The cross slide of a wafer prober's stage joins the X guides to the Y axis, takes 141 N from each screw and steps at 50 mm/s; 150 a year, at 18–28 °C. With x from its middle, y back from the front X rail and z from the X guide blocks' tops, four 42×32 mm blocks with M3 threads 20×25 mm apart lie at (±26,0) and (±26,200), and the X nut's bracket hangs from M5 screws at (±14,−28). Y rails 15 mm wide lie at x ±32, z 28, y −30 to 230, with their screw level between them; its drive stands at z 12 on M5 at (±22,249), 4 mm dowels at (−11,226) and (11,249), and M4 at (±19,−19), limit sensors at (−19.5,23) and (−19.5,186) need 18×20 mm free of metal, and at the left end of travel a bearing block reaches x −40, y −33. The Y rails' M3 screws stand 40 mm apart from y 0 to 200, the sensors' M3 screws 8 and 16 mm from each sensor toward the middle, and the drive's foot is 57 mm wide from y 240 back. Cable ties need M3 threads in the floor at (−10,32) and in the left side at y 78 and 156, z 6; a junction board needs two more there at y 73 and 127, z 22. The sensors pass through the left wall on their leads, by 13 mm holes at y 60 and 140, z 19, and the Y motor's cable runs in a rebate 5 mm wide along that side, above z 20 and from y 151 back.

X and Y must stay square to each other, so this part carries a shoulder for each. Below, a strip 2.5 mm high bears on the front guide blocks; above, a 2.5 mm step lines up the left Y rail. The other rail and blocks follow. It is milled from 6061-T6 plate in three set-ups, which keeps the moving mass low, and anodised.

A channel 48 mm wide and 16 mm deep lets the Y screw lie level with its rails' seats instead of above them. That leaves a 12 mm floor, thick enough for the drive's M5 threads, and 26 mm wide walls under the rails.

Half of the sixteen block screws sit in counterbores under the Y rails, so the carriage is bolted down before the rails go on.

Pockets of 18 x 20 mm keep metal away from the sensors. The front left corner is cut back by 21 x 12 mm, or it would hit the bearing block at the end of travel.

CAD program (CadQuery, mm):

```python
"""X carriage. x runs from its middle; the front X rail lies at y = 154 and the X guide blocks' tops at z = 44."""

import cadquery as cq


def grid(us, vs):
    return [(u, v) for u in us for v in vs]


CLEAR = {2.5: 2.9, 3: 3.4, 4: 4.5, 5: 5.5, 6: 6.6, 8: 9}
COUNTERBORE = {2.5: 5, 3: 6, 4: 8, 5: 10, 6: 11, 8: 15}
SNUG = 0.02
BORE_AT = (202, 231)
PROBE_TRAVEL = 146
Y_ENDS = (BORE_AT[1] - PROBE_TRAVEL / 2, BORE_AT[1] + PROBE_TRAVEL / 2)
RAIL_W = 15
GUIDE_H = 16
RAIL_PITCH = 40
BLOCK_W = 32
BLOCK_HOLES = grid((-10, 10), (-12.5, 12.5))
X_BLOCK_GRIP = 8.8
X_RAILS = (154, 354)
X_RAIL_Z = 28
X_BLOCKS = (-26, 26)
Y_RAILS, Y_RAIL_L, Y_RAIL_Z, Y_BLOCKS = (-32, 32), 260, 72, (-3, 49)
Y_MIDDLE = BORE_AT[1] + sum(Y_BLOCKS) / 2
Y_RAIL_HOLES = tuple(RAIL_PITCH * (k - 2.5) for k in range(6))
DATUM_H = 2.5  # the shoulders for the front X guide blocks and the left Y rail
CARRIAGE_HALF, CHANNEL_HALF, X_CARRIAGE_Y, X_CARRIAGE_Z = 50, 24, (116, 411), (X_RAIL_Z + GUIDE_H, 56)
TAIL_NOTCH = (-29, 128)  # the X carriage's corner passes round the tail block
X_SCREW_Y = 98
Y_MOTOR_FACE = 420
Y_NUT = 26
Y_REACH = 283
HOUSING_EARS = grid((-22, 22), (-17,))
HOUSING_DOWELS = [(11, -40), (-11, -17)]
TAIL_SCREWS = grid((-19, 19), (-2,))
X_NUT_SCREWS = grid((-14, 14), (126,))
Y_SENSORS = grid((-19.5,), (Y_ENDS[0] + Y_NUT - 7, Y_ENDS[1] + Y_NUT + 10))  # the front one is on while the chuck is in line with the loading place
SENSOR_ROOM = (18, 20)  # free of metal round a sensor's head
LEAD_HOLES, LEAD_HOLE_D = grid((Y_MIDDLE - RAIL_PITCH, Y_MIDDLE + RAIL_PITCH), (63,)), 13  # they pass through these on their leads
SENSOR_HOLES = (8, 16)
Y_SENSOR_SCREWS = [(x, y + way * u) for (x, y), way in zip(Y_SENSORS, (1, -1)) for u in SENSOR_HOLES]
X_LOOP_TIE = (-10, 186)
Y_LOOP_TIES = grid((232, 310), (50,))
LEDGE = (5, 305, 64)
Y_JUNCTION_BOARD = ((-33, 33, -4, 15), grid((-27, 27), (0,)))
Y_JUNCTION_Z = 66


def around(at, w, h):
    return at[0] - w / 2, at[0] + w / 2, at[1] - h / 2, at[1] + h / 2


def slab(x0, x1, y0, y1, z0, z1, r=0):
    block = cq.Workplane(origin=(x0, y0, z0)).box(x1 - x0, y1 - y0, z1 - z0, centered=False)
    return block.edges("|Z").fillet(r) if r else block


def shifted(points, *offsets):
    return [(u + du, v + dv) for du, dv in offsets for u, v in points]


X_BLOCK_SCREWS = shifted(BLOCK_HOLES, *grid(X_BLOCKS, X_RAILS))
Y_RAIL_SCREWS = grid(Y_RAILS, [Y_MIDDLE + u for u in Y_RAIL_HOLES])

(bottom, top), (front, rear) = X_CARRIAGE_Z, X_CARRIAGE_Y
datum = X_RAILS[0] + BLOCK_W / 2

carriage = (
    slab(-CARRIAGE_HALF, CARRIAGE_HALF, front, rear, bottom, Y_RAIL_Z + DATUM_H, r=3)
    .union(slab(-CARRIAGE_HALF, CARRIAGE_HALF, datum, datum + 6, bottom - DATUM_H, bottom))
    .cut(slab(Y_RAILS[0] - RAIL_W / 2, CARRIAGE_HALF, front, rear, Y_RAIL_Z, Y_RAIL_Z + DATUM_H))
    .cut(slab(-CHANNEL_HALF, CHANNEL_HALF, front, rear, top, Y_RAIL_Z))
)
for at in Y_SENSORS:
    carriage = carriage.cut(slab(*around(at, *SENSOR_ROOM), top, Y_RAIL_Z, r=4.5))
carriage = (
    carriage
    .cut(slab(-CARRIAGE_HALF, CARRIAGE_HALF, Y_MIDDLE + Y_RAIL_L / 2 + 8, rear, top, Y_RAIL_Z + DATUM_H))
    .cut(slab(-2 * CARRIAGE_HALF, TAIL_NOTCH[0], X_SCREW_Y, TAIL_NOTCH[1], bottom, Y_RAIL_Z + DATUM_H, r=8.5))
    .cut(slab(-2 * CARRIAGE_HALF, LEDGE[0] - CARRIAGE_HALF, LEDGE[1], rear, LEDGE[2], Y_RAIL_Z + DATUM_H, r=8.5))
)

# holes from the rail seats
rail_seat = cq.Workplane(origin=(0, 0, Y_RAIL_Z))
carriage = (
    carriage.copyWorkplane(rail_seat)
    .pushPoints(X_BLOCK_SCREWS)
    .cboreHole(CLEAR[3], COUNTERBORE[3], Y_RAIL_Z - bottom - X_BLOCK_GRIP, Y_RAIL_Z - bottom)
    .copyWorkplane(rail_seat)
    .pushPoints(Y_RAIL_SCREWS)
    .hole(3, 9)
)

# holes through the floor of the channel
floor = cq.Workplane(origin=(0, 0, top))
carriage = (
    carriage.copyWorkplane(floor)
    .pushPoints(X_NUT_SCREWS)
    .cboreHole(CLEAR[5], COUNTERBORE[5], top - bottom - 6.5, top - bottom)
)
for points, d in (
    (shifted(HOUSING_EARS, (0, Y_MOTOR_FACE)), 5),
    ([(-u, Y_MOTOR_FACE + w) for u, w in HOUSING_DOWELS], 4 - SNUG),
    (shifted(TAIL_SCREWS, (0, Y_MOTOR_FACE - Y_REACH)), 4),
    ([*Y_SENSOR_SCREWS, X_LOOP_TIE], 3),
):
    carriage = carriage.copyWorkplane(floor).pushPoints(points).hole(d, top - bottom)

# holes in the left side
side = cq.Workplane("YZ", origin=(-CARRIAGE_HALF, 0, 0))
side_screws = Y_LOOP_TIES + shifted(Y_JUNCTION_BOARD[1], (Y_MIDDLE, Y_JUNCTION_Z))
carriage = (
    carriage
    .cut(side.pushPoints(side_screws).circle(3 / 2).extrude(9))
    .cut(
        cq.Workplane("YZ", origin=(-CARRIAGE_HALF, 0, 0))
        .pushPoints(LEAD_HOLES)
        .circle(LEAD_HOLE_D / 2)
        .extrude(CARRIAGE_HALF - CHANNEL_HALF)
    )
)

result = carriage
```
